Tail blade pitch on a model helicopter is set by a slider that spins with the tail shaft. A control lever that doesn't spin has to push it along, through a 6 x 10 x 3 mm ball bearing on the slider, and this part joins the bearing's outer ring to the lever.

The lever takes hold of a 4.8 mm ball on an M2 stud. The stud has 2.3 mm of thread, and its seat lies 5.25 mm from the ball's centre. The ball must stand 11.5 mm from the shaft's axis and 3.3 mm to one side of the bearing's middle. On that side the slider has a 7 mm shoulder that turns inside this part. The lever can push with 56 N if its servo stalls. We build 300 machines a year, with one of these in each.

The ball's height fixes the outside: 11.5 - 5.25 gives a radius of 6.25 mm, so the ring is 12.5 mm across. Over the bearing only 1.2 mm of wall is left, too little for the stud's 2.3 mm of thread.

The ring therefore carries on past the bearing, to 7.1 mm in all, with a smaller bore of 7.6 mm. There the wall is 2.45 mm, and the M2 thread goes right through it. The same bore clears the spinning shoulder by 0.3 mm and leaves a step that the bearing's outer ring rests on.

The seat is 10.02 mm across and 3 mm deep, and the bearing is bonded in, since a press fit could squeeze its thin outer ring and pinch its balls. The part is turned and bored from 6061 bar in one chucking, then faced, and tapped in a jig.

The part in build123d (millimetres):

```python
"""Slider ring.

z runs along the shaft's axis from the end of the slider's shoulder, 0.7 mm outside the ring.
The ball stands at z = 3, and the bearing's middle lies at z = 6.3.
"""

from build123d import *

X = Vector(1, 0, 0)
Z = Vector(0, 0, 1)
ON_BASE = (Align.CENTER, Align.CENTER, Align.MIN)
PITCH = {2: 0.4, 2.5: 0.45, 3: 0.5}
GRIP_BEARING = SLIDER_BEARING = TUBE_BEARING = (6, 10, 3)
BOND = 0.02
LEAD_IN = 0.3
SLIDER_SHOULDER = 4.8
SLIDER_RING_D = 12.5
SLIDER_BALL = 3


def outline(corners, plane=Plane.XY):
    """A closed sketch through corners (u, v), or (u, v, radius) where they are rounded."""
    with BuildSketch(plane) as sketch:
        Polygon(*[corner[:2] for corner in corners], align=None)
        for corner in corners:
            if len(corner) > 2:
                fillet(sketch.vertices().sort_by_distance(corner[:2])[0], corner[2])
    return sketch.sketch


def section(*corners):
    """The half section (radius, z) of a round piece."""
    return outline(corners, Plane.XZ)


def plain(at, along, d, depth):
    return {"at": tuple(at), "along": tuple(along), "d": d, "depth": depth}


def tapped(at, along, size, thread):
    """A thread, drilled three pitches deeper."""
    return {**plain(at, along, size - PITCH[size], thread + 3 * PITCH[size]), "tap": size, "tap_depth": thread}


def drill(holes):
    """Cuts a list of holes into the part that is being built."""
    for hole in holes:
        with Locations(Plane(hole["at"], z_dir=hole["along"])):
            Cylinder(hole.get("ream", hole["d"]) / 2, hole["depth"], align=ON_BASE, mode=Mode.SUBTRACT)
            if "tap" in hole:
                Cylinder(hole["tap"] / 2, hole["tap_depth"], align=ON_BASE, mode=Mode.SUBTRACT)
            if "countersink" in hole:
                Cone(hole["countersink"] / 2, 0, hole["countersink"] / 2, align=ON_BASE, mode=Mode.SUBTRACT)


def cut_seat(at, along, d, depth):
    """Cuts a seat with its lead-in into the part that is being built."""
    with Locations(Plane(at, z_dir=along)):
        Cylinder(d / 2, depth, align=ON_BASE, mode=Mode.SUBTRACT)
        Cone(d / 2 + LEAD_IN, d / 2, LEAD_IN, align=ON_BASE, mode=Mode.SUBTRACT)


SLIDER_RING_HOLES = [tapped((SLIDER_RING_D / 2, 0, SLIDER_BALL), -X, 2, 3.2)]

end = SLIDER_SHOULDER + SLIDER_BEARING[2]
with BuildPart() as slider:
    revolve(section((3.8, 0.7), (SLIDER_RING_D / 2, 0.7), (SLIDER_RING_D / 2, end), (3.8, end)), Axis.Z)
    cut_seat((0, 0, end), -Z, SLIDER_BEARING[1] + BOND, SLIDER_BEARING[2])
    drill(SLIDER_RING_HOLES)

result = slider.part
```
